- Encloses the lower belt, screw and shaft of a soldering robot's head on three sides, and comes off for service.
- 200 a year; seen from the front, near flux fumes.
- Datum: shaft axis and the head's underside; x right, y to the rear, z up.
- Inside stand three shelves, 59.8 wide, front edges at y = -25.8 with 4 mm corners, the highest at z = 230 to 246.
- Back plate: 60 wide, y = 86 to 94. Its side edges have M3 threads at y = 90, z = 30 and 130.
- A separate cap begins at z = 233.2.
- A wire feeder's bracket stands at x = 36 from z = 144 up and stays in place, so the cover must leave to the front.
- It carries no load but an operator's hand.

A U open to the rear can slide off forward past the feeder, so that is the section. Its legs are 122 mm deep and only 64 apart. On a press brake the first leg would swing into the tool at the second bend, so I extrude it in 6063-T6 and saw it to 233 mm. Then the edges are straight, and it is anodised.

The wall is 2 mm. Inside, the U is 60 wide with 4 mm corners: it follows the shelves with 0.1 mm at each side and 0.2 in front, and grips the back plate. Those are the smallest gaps, for I tolerance the inside upward only. An extrusion's width commonly varies by about 0.4 mm either way: centred on 60 it could come out at 59.6, and the cover would jam on the shelves by 0.2. The depth varies by about 0.6 mm: with short legs the front would meet the shelves 0.4 mm before the holes meet their threads, and the holes have only 0.2 mm of play. So the inside is 60 to 60.8 mm wide and 120 to 121.2 mm deep; the die is cut for the middle, and the program draws the smallest. The screws draw each leg in by up to 0.4 mm onto the back plate, and with the holes drilled 4 mm from the legs' rear edges, 0.2 to 1.4 mm is left in front, where the cover may stand up to 1.2 mm proud of the cap. Outside, the corners have 6 mm radius, and the right side stays 4 mm off the feeder's bracket, or 3.6 mm at the widest.

Two 3.4 mm holes in each leg meet the back plate's threads. All four lie below the feeder, within reach of a key. Top and bottom are plain saw cuts; 0.2 mm is left under the cap.

CAD program (build123d, mm):

```python
"""Head cover."""

import math
from build123d import *

CUT, BOTH = Mode.SUBTRACT, (-1, 1)
CLEAR = {3: 3.4, 4: 4.5, 5: 5.5, 6: 6.6, 8: 9}  # ISO 273, medium
HEAD_HALF = 32
HEAD_FRONT = -28
HEAD_BACK = 94
HEAD_R = 6
CAP_Z = 233
COVER_T = 2
COVER_SCREW_Z = (30, 130)
INNER = HEAD_HALF - COVER_T  # drawn at its smallest: the extrusion's inside is 60 +0.8/0 wide and 120 +1.2/0 deep
SPINE_Y = 86


def facing(at, way):
    return Location(Plane(at, z_dir=way))


def mirrored(half):
    """A whole outline from its right half."""
    return [*half, *[(-p[0], *p[1:]) for p in half[::-1]]]


def face_of(points):
    """The face within corners (x, y) or (x, y, radius)."""
    edges, ends = [], []
    for k, p in enumerate(points):
        at, r = Vector(*p[:2]), p[2] if len(p) > 2 else 0
        a, b = ((Vector(*q[:2]) - at).normalized() for q in (points[k - 1], points[(k + 1) % len(points)]))
        half = math.acos(max(-1, min(1, a.dot(b)))) / 2
        ends.append((at + a * (r / math.tan(half)), at + (a + b).normalized() * (r / math.sin(half) - r), at + b * (r / math.tan(half))) if r else (at, None, at))
    for (_, _, last), (first, middle, end) in zip(ends[-1:] + ends, ends):
        edges += [Edge.make_line(last, first)] if (first - last).length > 1e-6 else []
        edges += [Edge.make_three_point_arc(first, middle, end)] if middle else []
    face = Face(Wire(edges))
    return face if face.normal_at().Z > 0 else -face


def contour(points, mode=Mode.ADD):
    add(face_of(points), mode=mode)


def spun(profile):
    """The solid that the outline (diameter, z) gives about z."""
    return Solid.revolve(Plane.XZ * face_of([(p[0] / 2, *p[1:]) for p in profile]), 360, Axis.Z)


def hole(points, way, profile):
    with Locations(*[facing(p, way) for p in points]):
        add(spun([(0, 0), *profile]), mode=CUT)


def drilled(points, way, d, depth):
    hole(points, way, [(d, 0), (d, depth), (0, depth)])


def extruded(section, plane, length):
    outside, hollows = section
    with BuildSketch(plane) as sketch:
        contour(outside)
        for hollow in hollows:
            contour(hollow, CUT)
    extrude(sketch.sketch, amount=length)


COVER_SCREW_Y = (SPINE_Y + HEAD_BACK) / 2


def head_cover_section():
    return mirrored([(HEAD_HALF, HEAD_FRONT, HEAD_R), (HEAD_HALF, HEAD_BACK), (INNER, HEAD_BACK), (INNER, HEAD_FRONT + COVER_T, HEAD_R - COVER_T)]), []


with BuildPart() as cover:
    extruded(head_cover_section(), Plane.XY, CAP_Z)
    for s in BOTH:
        drilled([(s * HEAD_HALF, COVER_SCREW_Y, z) for z in COVER_SCREW_Z], (-s, 0, 0), CLEAR[3], COVER_T)

result = cover.part
```
